The adjusting screw of a beam clamp ends in a plain stub, and this part turns it into a handle. Datum: the shoulder where the stub begins.

- Stub: 11.9 mm thick, 30 mm long, with a tight 5 mm cross pin 17 mm out. The pin's far end can be spread after fitting.
- A 10 mm tommy bar slides across this part and turns freely in it, with 18 mm collars at its ends. One end is cranked 25°, and its collar reaches 21 mm off the bar's axis, toward the jaws when the crank hangs that way. It sweeps a full circle and must clear the jaws, whose backs come out to 79 mm.
- At full opening a nut with a flat face 26 mm across runs up against this part, and must be stopped 1 mm beyond the shoulder.
- Nothing may reach past 148 mm.
- Torque 22 Nm, by bare or gloved hand, outdoors.
- 3,000 a year.

A plain 25 mm bar of S235, 120 mm long, does all of this, and its end fits inside the nut's 26 mm flat. It is turned, drilled and painted.

The socket is 12 mm in bore and 29 mm deep. The 30 mm stub seats on its flat floor, so the mouth stands 1 mm off the shoulder, where the nut must stop. The same seat lines up the cross holes.

The pin's hole is 5.1 mm, 16 mm from the mouth. It passes the pin freely, since the stub does the gripping. One side is countersunk to 7 mm to take the pin's spread end.

The bar's hole is 10.5 mm and lies 108 mm from the mouth. The straight end's collar then sweeps 21 mm clear of the jaws' backs, and the cranked end's collar 9 mm clear at worst. The far end is at 121 mm, and its rim is rounded 1.5 mm for the hand.

CAD program (CadQuery, mm):

```python
"""Sleeve; z = 0 is its mouth, 1 mm beyond the spindle's shoulder, and z runs outward."""

import cadquery as cq

EDGE = 0.5
SLEEVE_D, SLEEVE_L, SLEEVE_EDGE = 25, 120, 1.5
SOCKET_D, SOCKET_L = 12, 29  # the stub seats on its flat floor, which lines up the cross holes
CROSS_AT, CROSS_D = 16, 5  # the sleeve pin runs right through sleeve and stub
CROSS_HOLE = 5.1
CROSS_FLARE = 1  # its far end is peened into a countersink
BAR_AT, BAR_HOLE = 108, 10.5

sleeve = (
    cq.Workplane("XY")
    .circle(SLEEVE_D / 2)
    .extrude(SLEEVE_L)
    .faces("<Z")
    .edges()
    .chamfer(EDGE)
    .faces(">Z")
    .edges()
    .fillet(SLEEVE_EDGE)
    .cut(cq.Workplane("XY").circle(SOCKET_D / 2).extrude(SOCKET_L))
)
sleeve = (
    sleeve.copyWorkplane(cq.Workplane("YZ", origin=(SLEEVE_D / 2, 0, BAR_AT)))
    .hole(BAR_HOLE)
    .copyWorkplane(cq.Workplane("YZ", origin=(SLEEVE_D / 2, 0, CROSS_AT)))
    .cskHole(CROSS_HOLE, CROSS_D + 2 * CROSS_FLARE, 90)
)

result = sleeve
```
